Beside a boat's petrol tank, lengthwise members stiffen the bottom, carry the sole and keep the tank in place. Each fits between bulkheads 1,190 mm apart, on a level bed, with the sole's underside 660 mm above that bed. Two M10 bolts from the tank's tabs pass through it 300 and 890 mm from the forward end, 636 mm up. In the tabs they sit in lengthwise slots, 21 mm long and 11 mm high. The tank rests on supports of its own and must never hang on these bolts; its height may be 5 mm out either way. In a 2 g stop the full tank, 960 kg on eight bolts, pushes each bolt with 2.35 kN along the boat. Ventilating air has to sweep under the tank, and bilge water has to drain. Four per boat makes 48 a year.

The tank must be held lengthwise but left free in height, so each bolt gets an upright slot, 21 mm high and 11 mm wide. An M10 can move 5 mm up or down in it and hardly at all fore and aft. The tab's own slot runs lengthwise, so there the nut's grip holds the tank; if that slips, the tank slides until the slot's end meets the bolt. In the stop it bears on the web with 2,350 / (10 × 10) = 24 MPa. The slot ends 13.5 mm below the top edge.

The web is 10 mm phenolic laminate, cut on a router, which makes slots and holes in the same clamping as the outline. A laser would char the edges, and they have to take adhesive. Salt water and petrol vapour don't corrode it, and it bonds to hull, bulkheads and sole.

Three 80 mm holes, centred 70 mm above the bed, let air sweep the lowest space, where petrol vapour collects. Two 220 mm holes at mid-height take about a tenth off the web's area. A limber hole 36 mm wide and 24 mm high drains the after end.

The model, in build123d:

```python
"""Inner tank stringer, drawn flat: x runs aft from its forward end, y is up and z is its thickness. The bed lies at y = 488.
Bond lines are drawn without their thickness."""

from functools import cache
from math import cos, radians, sin, sqrt, tan
from build123d import *

HULL_WALL = 14
PANEL, SOLE = 10, 12  # bulkheads, stringers and frames; soles and racks that take M6 threads
KEEL_Z, PAD_HALF, DEADRISE = 400, 120, 13
FOREFOOT_RADIUS, FOREFOOT_Y = 15850, 4500
STERN_Y = 7850
STEM_D = 16
STEM_HOLE = 16.5
FRAME_YS = (4500, 5700, 6900)
STRINGER_XS = (440, 700)
LIMBER_D = 36
SOLE_Z = 1160
TANK_SHEET = 6
TAB_YS, TAB_Z = (300, 890), 1124  # along each tank bay
TANK_SHIM = 4
TANK_SLOT = 21
CUT, KEEP = Mode.SUBTRACT, Mode.INTERSECT
SIDES = (1, -1)
PORT, AFT, UP = Vector(1, 0, 0), Vector(0, 1, 0), Vector(0, 0, 1)


def slope(angle):
    return tan(radians(angle))


def way(angle, lean=0):
    """The direction at that angle in plan from port toward aft, raised by lean."""
    a, b = radians(angle), radians(lean)
    return Vector(cos(a) * cos(b), sin(a) * cos(b), sin(b))


def grid(us, vs):
    return [(u, v) for u in us for v in vs]


def pm(size):
    return (size, -size)


def ring(radius, count, start=0):
    return [(radius * way(start + 360 * k / count).X, radius * way(start + 360 * k / count).Y) for k in range(count)]


def outline(plane, corners):
    """A sketch through corners (u, v), or (u, v, radius) for a rounded one."""
    with BuildSketch(plane) as sketch:
        Polygon(*(c[:2] for c in corners), align=None)
        for u, v, radius in (c for c in corners if len(c) > 2):
            fillet(sketch.vertices().sort_by_distance((u, v, 0))[0], radius)
    return sketch.sketch


def pad_z(corners, z0, z1, mode=Mode.ADD):
    extrude(outline(Plane.XY.offset(z0), corners), z1 - z0, dir=UP, mode=mode)


def box(us, vs, radius=0):
    """The corners of a rectangle."""
    (u0, u1), (v0, v1) = sorted(us), sorted(vs)
    return [(u, v, radius) if radius else (u, v) for u, v in ((u0, v0), (u1, v0), (u1, v1), (u0, v1))]


def block(xs, ys, zs, radius=0, mode=Mode.ADD):
    pad_z(box(xs, ys, radius), min(zs), max(zs), mode)


def turned(profile, at=(0, 0, 0), axis=UP, mode=Mode.ADD):
    """A revolve of the profile (radius, height) about the axis through at."""
    frame = Plane(at, z_dir=axis)
    revolve(outline(Plane(at, x_dir=frame.x_dir, z_dir=-frame.y_dir), profile), Axis(at, axis), mode=mode)


def pierce(spots, d, z0, z1):
    """Upright holes at spots (x, y)."""
    add([Solid.make_cylinder(d / 2, z1 - z0, Plane((x, y, z0))) for x, y in spots], mode=CUT)


def slots(spots, long, wide, thick, turn=0, plane=Plane.XY):
    """Round-ended slots through a sheet that lies on plane."""
    with BuildSketch(plane, mode=Mode.PRIVATE) as sketch:
        with Locations(*spots):
            SlotOverall(long, wide, rotation=turn)
    extrude(sketch.sketch, thick, dir=plane.z_dir, mode=CUT)


def facing(origin, normal, x_dir=PORT):
    return Plane(origin, x_dir=x_dir, z_dir=normal)


CLEARANCE = {3: 3.4, 4: 4.5, 5: 5.5, 6: 6.6, 8: 9, 10: 11, 12: 13, STEM_D: STEM_HOLE}
FLIP = Rot(180, 0, 0)


class Screws:
    """Like screws. Their heads bear on each of planes at spots, and they point against its normal."""

    def __init__(self, standard, d, length, planes, spots=((0, 0),)):
        self.standard, self.d, self.length, self.spots = standard, d, length, list(spots)
        self.places = [plane.location * Pos(u, v, 0) for plane in planes for u, v in spots]
        self.name = f"{standard} M{d}x{length}"

    def __len__(self):
        return len(self.places)

    def beyond(self, depth):
        """The places of nuts or washers so far under the heads."""
        return [place * Pos(0, 0, -depth) * FLIP for place in self.places]

    def holes(self, start, depth, d=None):
        return [(Plane(place).origin, Plane(place).z_dir, d or CLEARANCE[self.d], depth) for place in self.beyond(start)]

    def plan(self):
        return [(place.position.X, place.position.Y) for place in self.places]

    def solids(self):
        return [place * make_screw(self.standard, self.d, self.length) for place in self.places]


HEADS = {  # across and high
    "ISO4762": {3: (5.5, 3), 4: (7, 4), 10: (16, 10)},
    "ISO7380": {4: (7.6, 2.2), 5: (9.5, 2.75), 6: (10.5, 3.3), 8: (14, 4.4), 10: (17.5, 5.5)},
    "ISO4017": {10: (16, 6.4), 12: (18, 7.5)},
}
WASHERS = {6: (6.4, 12, 1.6), 8: (8.4, 16, 1.6), 10: (10.5, 20, 2), 12: (13, 24, 2.5)}


def hexagon(flats, z0, z1, mode=Mode.ADD):
    pad_z(ring(flats / sqrt(3), 6), z0, z1, mode)


@cache
def make_screw(standard, d, length):
    across, high = HEADS[standard][d]
    tip = 0.6
    with BuildPart() as screw:
        turned([(0, -length), (d / 2 - tip, -length), (d / 2, tip - length), (d / 2, 0), (0, 0)])
        if standard == "ISO4017":
            hexagon(across, 0, high)
        else:
            crown = [(across / 2, high)] if standard == "ISO4762" else [(across / 2, 0.3 * high), (0.3 * across, high)]
            turned([(0, 0), (across / 2, 0), *crown, (0, high)])
            hexagon((0.8 if standard == "ISO4762" else 0.6) * d, 0.45 * high, high, CUT)
    return screw.part


SHELL_TOP = 1500


def keel_line(x, z, y, radius, nose):
    """All that lies above a keel which is level at z behind y and rises ahead of it."""
    rise = radius - sqrt(radius**2 - (y - nose) ** 2)
    with BuildSketch(Plane.YZ.offset(x)) as sketch:
        with BuildLine():
            TangentArc((y, z), (nose, z + rise), tangent=(-1, 0))
            Polyline((nose, z + rise), (nose, 2 * SHELL_TOP), (STERN_Y + 300, 2 * SHELL_TOP), (STERN_Y + 300, z), (y, z))
        make_face()
    return sketch.sketch


def bottom_z(x, inset=HULL_WALL):
    return KEEL_Z + inset + max(abs(x) - PAD_HALF + inset * slope(DEADRISE / 2), 0) * slope(DEADRISE)


TANK_BAYS = [y + PANEL for y in FRAME_YS[:2]]
TAB_X = STRINGER_XS[0] - PANEL - TANK_SHIM - TANK_SHEET  # the inner face of a tab's upright leg
TANK_BOLTS = Screws("ISO4017", 10, 40, [
    facing((side * (TAB_X - WASHERS[10][2]), y + u, TAB_Z), PORT * -side, AFT * -side) for side in SIDES for y in TANK_BAYS for u in TAB_YS
])


def stringer_foot(x, y):
    radius = FOREFOOT_RADIUS - HULL_WALL
    return bottom_z(x) + radius - sqrt(radius**2 - min(y - FOREFOOT_Y, 0) ** 2)


def stringer(x, y0, y1, top):
    """A stringer's web between two bulkheads, on the bottom at x, with a limber hole that lets the bilge drain."""
    keel = Plane.YZ.to_local_coords(keel_line(0, bottom_z(x), FOREFOOT_Y, FOREFOOT_RADIUS - HULL_WALL, 0))
    block((0, y1 - y0), (0, top), (0, PANEL))
    extrude(Pos(-y0, 0, 0) * keel, PANEL, dir=UP, mode=KEEP)
    limber = min(y1, STERN_Y - 300) - 60
    block([limber - y0 + u for u in pm(LIMBER_D / 2)], (0, stringer_foot(x, limber) + 24), (0, PANEL), 12, CUT)


inner, outer = STRINGER_XS
x = inner

with BuildPart() as web:
    stringer(x, TANK_BAYS[0], FRAME_YS[1], SOLE_Z - SOLE)
    if x == STRINGER_XS[0]:
        slots(grid(TAB_YS, [TAB_Z]), TANK_SLOT, CLEARANCE[TANK_BOLTS.d], PANEL, 90)  # upright: the tank never hangs on its tabs
        pierce(grid((150, 595, 1000), [bottom_z(x) + 70]), 80, 0, PANEL)  # the blowers sweep under the tank through these
    pierce(grid((300, 890), [850]), 220, 0, PANEL)

result = web.part
```
